In a double-acting cylinder that sets the width of a crawler, the piston runs in a honed 50 mm bore under up to 220 bar and gives 200 mm of stroke between a cap and a gland whose faces are 225 mm apart. Oil enters by 5 mm holes in the bore, centred 4 mm in front of each of those faces, and must reach the piston when it rests there. The rod ends in a 29.9 mm shoulder with a thread M20 x 1.5 in front of it, and carries an O-ring on an 18 mm neck beside the shoulder; 240 pistons are needed a year.

The stroke leaves 25 mm of length, and the piston itself is the stop at both ends. Its ends are therefore stepped down to 40 mm, for 5 mm on the cap's side and 3 mm on the gland's, so oil from the ports gets round it. The seal's groove starts 8.3 mm from the cap-side end, which keeps the seal 1.8 mm clear of the port there.

I turn it from continuously cast ductile iron, which is dense enough for pressure and cuts cleanly. The body is 49.6 mm in diameter and does not touch the bore; a guide strip in a 5.6 mm groove does. One double-acting seal sits in a 4.2 mm groove.

The M20 x 1.5 thread runs through 20 mm. Behind it a 22 mm counterbore squeezes the rod's O-ring against leakage along the thread. Two 4 mm holes in the end take a pin spanner.

The model, in OpenSCAD:

```openscad
// Piston.

$fn = 96;

BORE = 50;
BARREL_D = 60;
PISTON_L = 25;
ROD_THREAD = 20;
PISTON_R = BORE / 2 - 0.2;
PISTON_OUTSIDE = [
    [20, 0], [20, 5],
    [PISTON_R - 0.5, 5], [PISTON_R, 5.5],
    [PISTON_R, PISTON_L - 3.3], [PISTON_R - 0.3, PISTON_L - 3],
    [20, PISTON_L - 3], [20, PISTON_L]
];
PISTON_INSIDE = [
    [ROD_THREAD / 2, 0], [ROD_THREAD / 2, PISTON_L - 5],
    [11, PISTON_L - 5], [11, PISTON_L - 0.5], [11.5, PISTON_L]
];
// Grooves: z, width, bottom diameter
PISTON_SEAL_GROOVE = [8.3, 4.2, 39];
PISTON_GUIDE_GROOVE = [14.5, 5.6, 47];
PISTON_HOLES = [-15, 15];
PISTON_HOLE_D = 4;
PISTON_HOLE_DEPTH = 4;

// Between an outer and an inner outline, both with z rising.
module half_section(outside, inside) {
    polygon(concat(outside, [for (i = [len(inside) - 1 : -1 : 0]) inside[i]]));
}

module groove_section(groove, open_to) {
    translate([groove[2] / 2, groove[0]])
        square([(open_to - groove[2]) / 2, groove[1]]);
}

// What a 118 degree drill takes out.
module drilled(d, depth) {
    rotate_extrude()
        polygon([[0, -1], [d / 2, -1], [d / 2, depth], [0, depth + d / 2 / tan(59)]]);
}

difference() {
    rotate_extrude()
        difference() {
            half_section(PISTON_OUTSIDE, PISTON_INSIDE);
            for (groove = [PISTON_SEAL_GROOVE, PISTON_GUIDE_GROOVE])
                groove_section(groove, BARREL_D);
        }
    for (x = PISTON_HOLES)
        translate([x, 0, 0])
            drilled(PISTON_HOLE_D, PISTON_HOLE_DEPTH);
}
```
